The base joint of a small robot arm is turned by a motor pinion. We need the large gear that the pinion drives, fifty a year.

- Pinion: module 0.5, 12 teeth, 20 degree pressure angle, profile shift +0.4, 3.4 mm wide, hardened steel. The shafts are 19.25 mm apart.
- The gear sits on a slip clutch, a slit spring ring 24 mm inside, 25 mm outside and 3 mm wide. It is pressed on from one side until it meets a shoulder 28 mm across.
- The clutch slips at 1 N m, which is the most the gear ever carries.
- The joint turns back and forth through 270 degrees at about 33 degrees a second, greased, in a closed housing.
- Arm weight matters, and cables pass through the middle.

The centre distance fixes the tooth count: 2 x 19.25 / 0.5 - 12 = 65 teeth. The pinion's +0.4 shift is met by -0.4 here, so the standard distance holds. The teeth are thinned by 0.04 mm for backlash.

The gear is a plain ring, 3 mm wide like the clutch. Its 25 mm bore leaves a rim 2.9 mm thick under the teeth. One edge of the bore has a 0.3 mm chamfer, and that face goes over the spring ring first.

At 1 N m the tooth force is 1 / 0.01625 = 62 N, or 62 / (3 x 0.5 x 0.38) = 108 MPa at the tooth root. That is well below the yield of 7075-T6, about 500 MPa. The flanks are nearer their limit. The force square to them is 62 / cos 20 = 65.5 N, the contact modulus of steel on aluminium is 59 400 MPa, and the flanks' combined radius at the pitch point is 0.87 mm. The Hertz pressure is then the root of 65.5 x 59 400 / (3.14 x 3 x 0.87), or 690 MPa, and a line contact starts to yield at about 1.67 x 500 = 835 MPa. The margin is only 1.2, but it is at the clutch's slip, so steel is not needed, and aluminium saves weight. The flanks will wear long before a tooth breaks. The ring is turned and bored from bar, hobbed, then anodised for wear.

The model, in CadQuery:

```python
"""Swivel gear."""

import math
import cadquery as cq

FINE_LEAD_IN = 0.3
FINE_MODULE = 0.5
FINE_SHIFT = 0.4
FINE_BACKLASH = 0.04
WHEEL_T = 3
LAY_TEETH = 14
SWIVEL_TEETH = 65
SWIVEL_CLUTCH = (24, 25, 1)


def polar(radius, angle, centre=(0, 0)):
    return centre[0] + radius * math.cos(math.radians(angle)), centre[1] + radius * math.sin(math.radians(angle))


def tooth_shift(teeth):
    return FINE_SHIFT if teeth <= LAY_TEETH else -FINE_SHIFT


def involute_outline(module, teeth, shift=0.0, backlash=0.0, pressure=20):
    """A spur gear's outline, with a tooth centred on +x."""
    pitch_r, alpha = module * teeth / 2, math.radians(pressure)
    base_r, tip_r, root_r = pitch_r * math.cos(alpha), pitch_r + module * (1 + shift), pitch_r - module * (1.25 - shift)
    half_tooth = (module * (math.pi / 2 + 2 * shift * math.tan(alpha)) - backlash) / (2 * pitch_r) + math.tan(alpha) - alpha

    def flank(radius, tooth, side):
        roll = math.acos(min(base_r / radius, 1))
        return polar(radius, 360 * tooth / teeth + side * math.degrees(half_tooth - math.tan(roll) + roll))

    start_r = max(base_r, root_r)
    radii = [start_r + (tip_r - start_r) * share for share in (0, 0.1, 0.35, 0.65, 1)]
    outline = cq.Workplane("XY").moveTo(*flank(root_r, 0, -1))
    for tooth in range(teeth):
        if root_r < base_r:
            outline = outline.lineTo(*flank(base_r, tooth, -1))
        outline = (
            outline.spline([flank(radius, tooth, -1) for radius in radii[1:]], includeCurrent=True)
            .threePointArc(polar(tip_r, 360 * tooth / teeth), flank(tip_r, tooth, 1))
            .spline([flank(radius, tooth, 1) for radius in radii[-2::-1]], includeCurrent=True)
        )
        if root_r < base_r:
            outline = outline.lineTo(*flank(root_r, tooth, 1))
        outline = outline.threePointArc(polar(root_r, 360 * (tooth + 0.5) / teeth), flank(root_r, tooth + 1, -1))
    return outline.close()


def fine_teeth(teeth):
    return involute_outline(FINE_MODULE, teeth, tooth_shift(teeth), FINE_BACKLASH)


teeth = SWIVEL_TEETH
clutch = SWIVEL_CLUTCH

wheel = (
    fine_teeth(teeth)
    .extrude(WHEEL_T)
    .faces(">Z")
    .workplane(origin=(0, 0, 0))
    .hole(clutch[1])
    .faces("<Z")
    .edges("%CIRCLE")
    .edges(cq.selectors.RadiusNthSelector(0))
    .chamfer(FINE_LEAD_IN)
)

result = wheel
```
